A 7.5 kg plug-in module is pulled from its shelf, against up to 150 N, by a handle that swings 90° from flush in the front panel to straight out and frees a latch on the way. Measured up from the panel's lower edge, sideways from its middle and forward from its back, the panel's face is at 10 mm, and a U-shaped recess reaches 41.9 mm to each side and 37.8 mm up, round an island 29.9 mm to each side that starts at 9.5 mm; two 3 mm pins lie 30 up and 6.5 forward, and pads at 34.5 sideways, 4.6 up and 3 forward stop the folded handle. The handle's knuckles swing through windows in the recess's floor, whose lower edges, 26.5 up, stop the open handle; from the left window a slot 4 mm wide, 33.7 to the left, runs on down to 18.6 up and leaves room for the latch's arm and what pushes it; the steel fan carrier lies against the panel's back, and is cut away behind the left knuckle. The right pad has a threaded insert, flush with its top, for a captive M4 screw (3.5 mm of thread, a 3 mm waist 6.4 long, a 5 mm stem, 4.2 mm travel), the latch's arm lies 33 to the left with its top 26.5 up, reaches 13.6 forward from a pivot 26 up and 11 behind the panel's back, and must be pushed down 14° to let go, and a press-in ball plunger, 4.05 mm across and 4.4 mm long below its collar, holds the bar folded.

The handle is a U, 82.6 mm wide and 7 mm thick, that fills the recess up to the face. With 150 N on the middle of the bar and 72 mm between the arms, the moment is 2,700 N mm. At the plunger's hole, the weakest section, that gives about 65 MPa. Zinc carries this easily; a moulded plastic would be near its yield.

Zinc also die-casts the detail in one piece. A channel in the back leaves 2 mm walls, and stops at the knuckles, the plunger and the lock screw. A finger behind the left knuckle swings down onto the latch's arm as the handle opens, and pushes it down 18°.

The knuckles are cored from the sides, then reamed to 2.97 mm, so that the pins press in. For the screw, a 2.2 mm web is tapped M4, with a 4.2 mm relief behind it: once through, the 3.5 mm of thread spins free there and can't fall out. The outside has 1° of draft and the cores 2°. The finger stands 4.3 mm out of the back, where parallel sides would drag in the die; so its sides have 1° too, which makes it 3.4 mm wide at the back and 3.25 mm at the tip. Paint finishes it.

The part in FreeCAD (millimetres):

```python
"""Handle."""

import math
import FreeCAD as App
import Part
from FreeCAD import Vector

PANEL_D = 10
DRAFT = 1
EDGE_R = 0.8
ROOT_R = 0.5
HANDLE_X = 41.3
ARM_W = 10.7
BAR_H = 8.5
HANDLE_TOP = 36
HANDLE_T = 7
HANDLE_BACK = PANEL_D - HANDLE_T
HANDLE_WALL, HANDLE_HOLLOW_TOP, CORE_DRAFT, PIVOT_CORE = 2, 26.5, 2, 2.7
PIVOT_Y = 30
PIVOT_Z = PANEL_D - HANDLE_T / 2
PIVOT_D = 3
PIVOT_SEAT = PIVOT_D - 0.03
CAM_W, FINGER_R, FINGER_Z = 3.4, 1.8, 0.5  # the finger that frees the latch
HEEL = (0.65, 1.3)
PLUNGER_SEAT = (4, 4.8)
PLUNGER_DRILL = (3.8, 5.3)
PLUNGER_BOSS = 7
PLUNGER_Y = BAR_H - HANDLE_T / 2 * math.tan(math.radians(DRAFT))
LOCK_AT = (34.5, 4.6)
LOCK_TRAVEL = 4.2
LOCK_D = 4
LOCK_WEB, LOCK_BOSS = 2.2, 8.5
LOCK_NECK = LOCK_TRAVEL + LOCK_WEB  # unscrewed, its thread spins free in the relief behind the handle's web, a pitch clear of the insert
LOCK_WELL = 6
LOCK_SEAT = HANDLE_BACK + LOCK_NECK
LOCK_BORE = 5
LOCK_CORE = 3.1
LATCH_X = 32
CAM_X = LATCH_X + CAM_W / 2


def rounded(corners, radius, z, inset=0):
    """A wire through square corners, given counterclockwise, that are rounded and then inset."""
    points = [Vector(x, y, z) for x, y in corners]
    arcs = []
    for before, at, after in zip(points[-1:] + points[:-1], points, points[1:] + points[:1]):
        come = (at - before).normalize()
        go = (after - at).normalize()
        centre = at + (go - come) * radius
        r = radius - inset * come.cross(go).z  # inner corners grow
        arcs.append((centre - go * r, centre + (come - go) * (r / math.sqrt(2)), centre + come * r))
    edges = []
    for arc, following in zip(arcs, arcs[1:] + arcs[:1]):
        edges.append(Part.Arc(*arc).toShape())
        edges.append(Part.LineSegment(arc[2], following[0]).toShape())
    return Part.Wire(edges)


def drafted(corners, radius, height, draft, end_radius=ROOT_R):
    """A body that rises from the handle's back, drafted and rounded at its far end."""
    end = HANDLE_BACK + height
    inset = height * math.tan(math.radians(draft))
    body = Part.makeLoft([rounded(corners, radius, HANDLE_BACK), rounded(corners, radius, end, inset)], True, True)
    return body.makeFillet(end_radius, [e for e in body.Edges if e.CenterOfMass.z > end - 0.01])


def tapered(d, length, at, way=Vector(0, 0, 1), draft=CORE_DRAFT):
    """A round core that narrows from its base."""
    return Part.makeCone(d / 2, d / 2 - length * math.tan(math.radians(draft)), length, at, way)


def handle_hollow():
    """The channel in the handle's back. It stops at the knuckles, at the plunger and at the lock screw's corner."""
    outer = HANDLE_X - HANDLE_WALL
    inner = HANDLE_X - ARM_W + HANDLE_WALL
    low, step, top = HANDLE_WALL, BAR_H - HANDLE_WALL, HANDLE_HOLLOW_TOP
    boss = PLUNGER_BOSS / 2
    lock_x = LOCK_AT[0] - LOCK_BOSS / 2
    lock_y = LOCK_AT[1] + LOCK_BOSS / 2
    mouths = (
        [(-outer, low), (-boss, low), (-boss, step), (-inner, step), (-inner, top), (-outer, top)],
        [(boss, low), (lock_x, low), (lock_x, step), (boss, step)],
        [(inner, lock_y), (outer, lock_y), (outer, top), (inner, top)],
    )
    return [drafted(mouth, HANDLE_WALL / 2, HANDLE_T - HANDLE_WALL, CORE_DRAFT) for mouth in mouths]


def pivot_core(side):
    """The tapered hole that is cast in a knuckle."""
    return tapered(PIVOT_CORE, ARM_W, Vector(side * HANDLE_X, PIVOT_Y, PIVOT_Z), Vector(-side, 0, 0))


def lock_core():
    """A cast relief behind the tapped web, and a lead for the drill through it."""
    return [tapered(d, end - HANDLE_BACK, Vector(*LOCK_AT, HANDLE_BACK))
            for d, end in ((LOCK_BORE, LOCK_SEAT - LOCK_WEB), (LOCK_CORE, LOCK_SEAT))]


def handle_casting():
    outer, inner = HANDLE_X, HANDLE_X - ARM_W
    outline = [(-outer, 0), (outer, 0), (outer, HANDLE_TOP), (inner, HANDLE_TOP),
               (inner, BAR_H), (-inner, BAR_H), (-inner, HANDLE_TOP), (-outer, HANDLE_TOP)]
    handle = drafted(outline, EDGE_R, HANDLE_T, DRAFT)
    for core in handle_hollow() + lock_core() + [pivot_core(1), pivot_core(-1)]:
        handle = handle.cut(core)

    # a well for the lock screw's stem
    handle = handle.cut(tapered(LOCK_WELL, PANEL_D - LOCK_SEAT, Vector(*LOCK_AT, LOCK_SEAT), draft=-CORE_DRAFT))

    # the right knuckle's heel clears the fan carrier, which is cut away behind the left one
    heel = Part.Face(Part.makePolygon([
        Vector(0, HANDLE_TOP - HEEL[0], HANDLE_BACK),
        Vector(0, HANDLE_TOP, HANDLE_BACK),
        Vector(0, HANDLE_TOP, HANDLE_BACK + HEEL[1]),
        Vector(0, HANDLE_TOP - HEEL[0], HANDLE_BACK),
    ]))
    handle = handle.cut(heel.extrude(Vector(HANDLE_X, 0, 0)))

    # the finger is drafted toward its round tip, and its root is sunk in the knuckle
    lean = math.tan(math.radians(DRAFT))
    root = HANDLE_BACK + 1
    spread = FINGER_R + (root - FINGER_Z) * lean
    x = -CAM_X - CAM_W
    y = HANDLE_TOP - FINGER_R - 0.1
    low_left, low_right = Vector(x, y - FINGER_R, FINGER_Z), Vector(x, y + FINGER_R, FINGER_Z)
    top_left, top_right = Vector(x, y - spread, root), Vector(x, y + spread, root)
    finger = Part.Face(Part.Wire([
        Part.Arc(low_left, Vector(x, y, FINGER_Z - FINGER_R), low_right).toShape(),
        Part.LineSegment(low_right, top_right).toShape(),
        Part.LineSegment(top_right, top_left).toShape(),
        Part.LineSegment(top_left, low_left).toShape(),
    ])).extrude(Vector(2 * CAM_W, 0, 0))

    # its flanks are CAM_W apart at the handle's back; the wedge that trims them runs past both ends
    high, low = PIVOT_Z, FINGER_Z - 2 * FINGER_R
    wide, narrow = (CAM_W / 2 + (z - HANDLE_BACK) * lean for z in (high, low))
    flanks = Part.Face(Part.makePolygon([
        Vector(-CAM_X - wide, y - 2 * FINGER_R, high),
        Vector(-CAM_X + wide, y - 2 * FINGER_R, high),
        Vector(-CAM_X + narrow, y - 2 * FINGER_R, low),
        Vector(-CAM_X - narrow, y - 2 * FINGER_R, low),
        Vector(-CAM_X - wide, y - 2 * FINGER_R, high),
    ]))
    finger = finger.common(flanks.extrude(Vector(0, 4 * FINGER_R, 0)))
    return handle.fuse(finger).removeSplitter()


handle = handle_casting()

# reamed for the pressed pins
handle = handle.cut(Part.makeCylinder(PIVOT_SEAT / 2, 2 * HANDLE_X, Vector(-HANDLE_X, PIVOT_Y, PIVOT_Z), Vector(1, 0, 0)))

# a tapped web keeps the lock screw captive
handle = handle.cut(Part.makeCylinder(LOCK_D / 2, HANDLE_T, Vector(*LOCK_AT, HANDLE_BACK)))

# drilled and reamed for the pressed plunger
(r, deep), (pilot, drilled) = ((d / 2, depth) for d, depth in (PLUNGER_SEAT, PLUNGER_DRILL))
down = Vector(0, -1, 0)
handle = handle.cut(Part.makeCylinder(r, deep + 1, Vector(0, PLUNGER_Y + 1, PIVOT_Z), down))
handle = handle.cut(Part.makeCylinder(pilot, drilled, Vector(0, PLUNGER_Y, PIVOT_Z), down))
handle = handle.cut(Part.makeCone(pilot, 0, 0.6 * pilot, Vector(0, PLUNGER_Y - drilled, PIVOT_Z), down))

result = handle
Part.show(result)
```
